The long fingers of a prosthetic hand need a soft end that grips like a fingertip and looks like one. Lengths run forward from the finger's last joint; heights are from the same axis.

- It covers a hard tapered core with rounded edges: 9 mm wide and 7.8 high at 11.8 mm, 6.4 wide and 3.4 high at its end, 32 mm.
- Behind it, at 11.8 mm, is a metal face 14.4 mm wide, from 6.4 below to 6.8 above. The outside should run on smoothly from there.
- The thumb meets it about 33 mm out and 3.3 mm below the axis.
- It holds half of a 0.5 kg pinch by friction, on dry or damp objects.
- Sweat, skin grease and frost. It wears, so the clinic will replace it.
- 450 a year, from a cheap tool.

Grip and wear both point to rubber, and skin grease to nitrile. At this number a small press mould pays, and the tapered core helps: the mould's own core has the same taper and draws out through the open rear end.

I put the rubber where the finger touches. Under the pad, 24 mm out, it is about 3.4 mm thick, so it gives and spreads round an edge. At the very end there are 4.5 mm, which take the knocks. At the rear the sides are 2.6 mm thick and the outside, 14.2 mm wide, lies just within the metal face, so no rubber edge stands out to be peeled.

The underside rises toward the end, so the pad meets the thumb at the given point. The tip closes in a dome at 36.5 mm. On the back a shallow flat marks the nail.

It is bonded to the core. To replace it, the clinic cuts the old one off.

CAD program (CadQuery, mm):

```python
"""Fingertip."""

import math
import cadquery as cq

TIP = [(11.8, 7.1, -6.3, 6.7, 3, 3, 0), (16, 6.3, -5.9, 5.9, 2.7, 2.6, 0), (24, 6, -6, 5.4, 2.6, 2.4, 0), (30, 5.6, -4.6, 4.8, 2.7, 2.3, 0), (36.5, 4.8, -1.9, 3.9, 2.8, 2.4, 0)]
FORK_LONG = TIP[0][0]
TIP_CORE = [(FORK_LONG, 9, 7.8), (32, 6.4, 3.4)]


def polar(r, angle):
    return r * math.cos(math.radians(angle)), r * math.sin(math.radians(angle))


def eased(rows, x):
    """The row at x, on curves that pass through the given rows and never overshoot them."""
    k = min(max(sum(r[0] <= x for r in rows) - 1, 0), len(rows) - 2)
    rate = lambda i: [(v - u) / (rows[i + 1][0] - rows[i][0]) for u, v in zip(rows[i], rows[i + 1])]
    slope = lambda i: [2 * p * q / (p + q) if p * q > 0 else 0 for p, q in zip(rate(max(i - 1, 0)), rate(min(i, len(rows) - 2)))]
    h = rows[k + 1][0] - rows[k][0]
    t = min(max((x - rows[k][0]) / h, 0), 1)
    return [(1 + 2 * t) * (1 - t) ** 2 * a + t * (1 - t) ** 2 * h * p + t * t * (3 - 2 * t) * b + t * t * (t - 1) * h * q for a, b, p, q in zip(rows[k], rows[k + 1], slope(k), slope(k + 1))][1:]


def closed_curve(points):
    edge = cq.Edge.makeSpline([cq.Vector(*p) for p in points], periodic=True, parameters=list(range(len(points) + 1)))
    return cq.Wire.assembleEdges([edge])


def limb(rows, dome, tip=0.2, seam=-90):
    """A smooth solid along x through the rows. dome rounds the far end over that length, down to the share tip."""
    x0, x1 = rows[0][0], rows[-1][0] - dome
    count = max(round((x1 - x0) / 2.5), 3)
    stations = [(x0 + (x1 - x0) * k / count, 1) for k in range(count + 1)]
    stations += [(x1 + dome * math.sin(math.radians(a)), tip + (1 - tip) * math.cos(math.radians(a))) for a in (25, 45, 62, 76, 86)]
    sections = []
    for x, share in stations:
        half, z0, z1, above, below, y = eased(rows, x)
        points = []
        for k in range(24):
            c, s = polar(1, seam + 15 * k)
            n = above if s > 0 else below
            r = share * (abs(c) ** n + abs(s) ** n) ** (-1 / n)
            points.append((x, y + half * r * c, (z0 + z1) / 2 + (z1 - z0) / 2 * r * s))
        sections.append(closed_curve(points))
    return cq.Workplane(obj=cq.Solid.makeLoft(sections))


def peg(rows):
    """A tapered peg along x with round edges: rows of x, wide, high."""
    start = rows[0][0]
    sections = [
        cq.Sketch().rect(w, h).vertices().fillet(h / 3).reset().moved(cq.Location(cq.Vector(0, 0, x - start)))
        for x, w, h in rows
    ]
    return cq.Workplane("YZ", origin=(start, 0, 0)).placeSketch(*sections).loft(ruled=True)


def fingertip_skin(rows):
    end = rows[-1][0]
    nail = FORK_LONG + 0.45 * (end - FORK_LONG)
    top = eased(rows, nail)[2]
    slope = math.degrees(math.atan2(top - rows[-1][3] + 0.3, end - nail))
    # the nail
    nail_cut = (
        cq.Workplane("XY")
        .box(30, 9.6, 3, centered=(False, True, False))
        .edges("|Z")
        .fillet(3.8)
        .rotate((0, 0, 0), (0, 1, 0), slope)
        .translate((nail, 0, top - 0.55))
    )
    return limb(rows, dome=3.6).cut(nail_cut)


result = fingertip_skin(TIP).cut(peg(TIP_CORE))
```
